At each corner of a power module, an M6 screw pulls the copper base onto a heat sink with 5000 N. A plastic ear lies between screw head and base, and it would creep under that load when hot. Design the piece that spares it. It should also fasten the ear to the base for good, and earth the base through the screw.

From the base's top face: the ear is 2.6 mm thick above it, with a 10 mm hole. The base is 3 mm thick below it, with a 7.6 mm hole that opens into a 90° countersink, 9.6 mm wide at the underside. Nothing may stand proud of that underside. A 12 mm washer sits on top, and walls rise 6.5 mm from the screw's centre. We use 400,000 a year.

A hollow steel rivet does all three jobs. Its body, 9.6 mm outside and 6.4 mm inside, stands on the copper and is as high as the ear, so the screw's load bypasses the plastic: 5000 N on 40 mm² is 124 MPa. On the copper it bears on the ring outside the 7.6 mm hole, 27 mm² at 185 MPa, so the body fills the ear's hole but for 0.4 mm of play.

On top, an 11 mm flange, 0.6 mm thick, overlaps the ear's hole by 0.5 mm and keeps the ear down. Below, a 7.5 mm spigot with a 0.55 mm wall passes through the base and is flared at 45° into the countersink. It ends 0.4 mm short of the underside.

At this volume the bush is cold headed and pierced from low-carbon steel, which is soft enough to flare without splitting. It is nickel plated for a lasting earth contact, and shown here as flared.

The part in build123d (millimetres):

```python
"""Bush."""

from build123d import *

PLATE_T = 3
M6_HOLE = 6.4
FILM_T = 0.1
PLATE_TOP = FILM_T + PLATE_T
SINK_D = 9.6
BUSH_D = 9.6
SPIGOT_D = 7.5
SPIGOT_L = 2.6
FLANGE_D, FLANGE_T = 11, 0.6
EAR_TOP = 5.7


def bush(spigot):
    """A flange over the ear, a body that passes the screw's load to the plate, and a spigot of the given outline."""
    ear = EAR_TOP - PLATE_TOP
    with BuildPart() as sleeve:
        with BuildSketch(Plane.XZ):
            Polygon(*spigot, (SPIGOT_D / 2, 0), (BUSH_D / 2, 0), (BUSH_D / 2, ear), (FLANGE_D / 2, ear),
                    (FLANGE_D / 2, ear + FLANGE_T), (M6_HOLE / 2, ear + FLANGE_T), align=None)
        revolve()
    return sleeve.part


throat = (SINK_D - SPIGOT_D) / 2 - PLATE_T  # the spigot is flared into the countersink, and ends short of the cooling face
flare = SPIGOT_L + throat

result = bush([(M6_HOLE / 2, throat), (M6_HOLE / 2 + flare, -SPIGOT_L), (SPIGOT_D / 2 + flare, -SPIGOT_L), (SPIGOT_D / 2, throat)])
```
